Please design the 20 mm vacuum cup for a gripper that lifts single sheets of paper, film and foil.

Datum: the flat shoulder of the gripper's stem, 8 mm across. Below it: shank, 2.5 mm diameter, to 1.8 mm; head, 3.8 mm diameter, to 2.2 mm; nose, 30 degrees a side, to a 1.8 mm tip at 3.9 mm. Air hole: 1.2 mm. The cup pushes on by hand, wetted. Its lip may sit up to 8 mm down.

It carries 5.24 N straight down at 66.7 kPa below atmosphere. It must close on sheets 4 degrees out of level with 1.5 N. Held film may not hang free over more than 4 mm or block the air.

Expect oil mist and 5 to 60 °C. Sheets are printed afterwards, so leave no residue. We need 100,000 a year. Our presses only open straight; see their table for least walls.

Printing afterwards rules out silicone. NBR stands oil mist and is compression moulded. Our presses fill NBR down to 0.8 mm. The skirt keeps about that wall and thins over its last millimetre to a 0.3 mm edge.

The skirt can follow about 5 degrees before the rim touches (1.3 mm over 10 + 4 mm), so the 7.4 mm neck needs no joint. A 1.5 mm fillet at its root keeps about 0.9 mm of rubber behind the recess.

The 2.2 mm bore stretches 14% on the shank and seals. A ledge 1.8 mm down hangs on the stem's head; shear there is 5.24/(π × 3.3 × 1.8) = 0.28 MPa. The 30 degree ramp below the groove beds the nose and helps the cup off its core pin.

Eight studs, level with the rim, cut the free patch of film from 7.1 to about 3.6 mm, and air passes between them. Closing force and pull-off need tests.

The part in build123d (millimetres):

```python
"""Cup 20, built about its bore, with the lip on z = 0 and the neck upward. The stem's shoulder, the brief's datum, seats at z = 6.8."""

from math import radians, tan
from types import SimpleNamespace as Sizes
from build123d import *

SKIRT_WALL = 0.85  # measured along the bore; it crowns the back slightly at the heel of the lip
LIP_WIDTH = 1.0  # from edge to heel
LIP_ANGLE = 5  # degrees from the lip's face to the work; flatter than the dish, to keep the crown low
LIP_BLEND = 2  # radius at the heel, on face and back
BORE_D = 2.2  # land and throat
LEDGE_DEPTH = 1.8  # from the seating face
GROOVE_D = 3.3  # the bore stretches by half as it leaves the core pin
GROOVE_LENGTH = 0.6  # to the start of the ramp
GROOVE_ROUND = 0.2  # leaves a flat ledge for the head
RAMP_ANGLE = 30  # degrees a side; beds the stem's nose, and leads the throat over the core pin's head
STUD_ROUND = 0.1
STUD_DRAFT = 8  # degrees, widening toward the floor
STEP_DEPTH = 0.5  # only for a mouth wider than the bore; this cup has no step
STEP_ANGLE = 30
ROOT_FILLET = 1.5  # keeps the wall behind the recess as thick as the skirt
BEVEL_ANGLE = 30
LARGE_NECK = Sizes(d=7.4, mouth_d=BORE_D)
LARGE_FLOOR = Sizes(rim_d=8.0, recess_d=7.1, port_d=BORE_D, depth=0.5, fillet=0.3, studs=8, stud_d=1.3, stud_circle=4.7)
FINE_EDGE = Sizes(height=0.3, round=0.1)
CUP_20 = Sizes(lip_d=20, height=6.8, dish=1.3, root=2.2, waist_d=None, lead_in=0.3, bevel=0.1,
               edge=FINE_EDGE, neck=LARGE_NECK, floor=LARGE_FLOOR)


def skirt_outline(cup):
    """The skirt's corners in order: rim, heel of the lip on the face, sealing corner, back of the edge, heel on the back, root."""
    lip_r = cup.lip_d / 2
    heel_r, heel_z = lip_r - LIP_WIDTH, LIP_WIDTH * tan(radians(LIP_ANGLE))
    return [(cup.floor.rim_d / 2, cup.dish), (heel_r, heel_z), (lip_r, 0), (lip_r, cup.edge.height),
            (heel_r, heel_z + SKIRT_WALL), ((cup.waist_d or cup.neck.d) / 2, cup.root)]


def neck_end_z(cup):
    """Height at which the side of the neck ends, below any bevel."""
    return cup.height - cup.bevel * tan(radians(BEVEL_ANGLE))


def corner(section, point):
    """The section's vertex at that point."""
    return section.vertices().sort_by_distance((*point, 0))[0]


def straight_section(cup):
    """Half section of the body: the skirt blends into a straight neck with a bevelled end."""
    neck_r, skirt = cup.neck.d / 2, skirt_outline(cup)
    _, face_heel, _, lip_back, back_heel, root = skirt
    neck_top = (neck_r, neck_end_z(cup))
    seat_edge = (neck_r - cup.bevel, cup.height)
    with BuildSketch(Plane.XZ) as section:
        Polygon((0, cup.dish), *skirt, neck_top, seat_edge, (0, cup.height), align=None)
        fillet(corner(section, lip_back), cup.edge.round)
        fillet([corner(section, face_heel), corner(section, back_heel)], LIP_BLEND)
        fillet(corner(section, root), ROOT_FILLET)
        fillet(corner(section, seat_edge), cup.bevel)
    return section.sketch


def bore_section(cup):
    """Half section of the air passage: floor recess, throat, ramp, retaining groove, land and mouth."""
    bore_r, groove_r, mouth_r, recess_r = BORE_D / 2, GROOVE_D / 2, cup.neck.mouth_d / 2, cup.floor.recess_d / 2
    floor_z, ledge_z = cup.dish + cup.floor.depth, cup.height - LEDGE_DEPTH
    ramp_z, step_z = ledge_z - GROOVE_LENGTH, cup.height - STEP_DEPTH
    recess_corner = (recess_r, floor_z)
    throat_top = (bore_r, ramp_z - (groove_r - bore_r) / tan(radians(RAMP_ANGLE)))
    ramp_top, ledge_corner = (groove_r, ramp_z), (groove_r, ledge_z)
    step = [(bore_r, step_z - (mouth_r - bore_r) * tan(radians(STEP_ANGLE))), (mouth_r, step_z)] if mouth_r > bore_r else []
    mouth_top, mouth_edge = (mouth_r, cup.height - cup.lead_in), (mouth_r + cup.lead_in, cup.height)
    with BuildSketch(Plane.XZ) as section:
        with BuildLine():
            Polyline(mouth_edge, (0, cup.height), (0, 0), (recess_r, 0), recess_corner, (cup.floor.port_d / 2, floor_z),
                     throat_top, ramp_top, ledge_corner, (bore_r, ledge_z), *step, mouth_top)
            RadiusArc(mouth_top, mouth_edge, cup.lead_in)
        make_face()
        fillet([corner(section, ramp_top), corner(section, ledge_corner)], GROOVE_ROUND)
        fillet(corner(section, recess_corner), cup.floor.fillet)
    return section.sketch


cup = CUP_20
body_section = straight_section(CUP_20)

floor, bore = cup.floor, bore_section(cup)
with BuildPart() as part:
    revolve(body_section, Axis.Z)
    revolve(bore, Axis.Z, mode=Mode.SUBTRACT)
    with BuildSketch(Plane.XY.offset(cup.dish)):
        with PolarLocations(floor.stud_circle / 2, floor.studs):
            Circle(floor.stud_d / 2)
    extrude(amount=floor.depth, taper=-STUD_DRAFT)
    fillet(part.edges(Select.LAST).filter_by(GeomType.CIRCLE).group_by(Axis.Z)[0], STUD_ROUND)

result = part.part
```
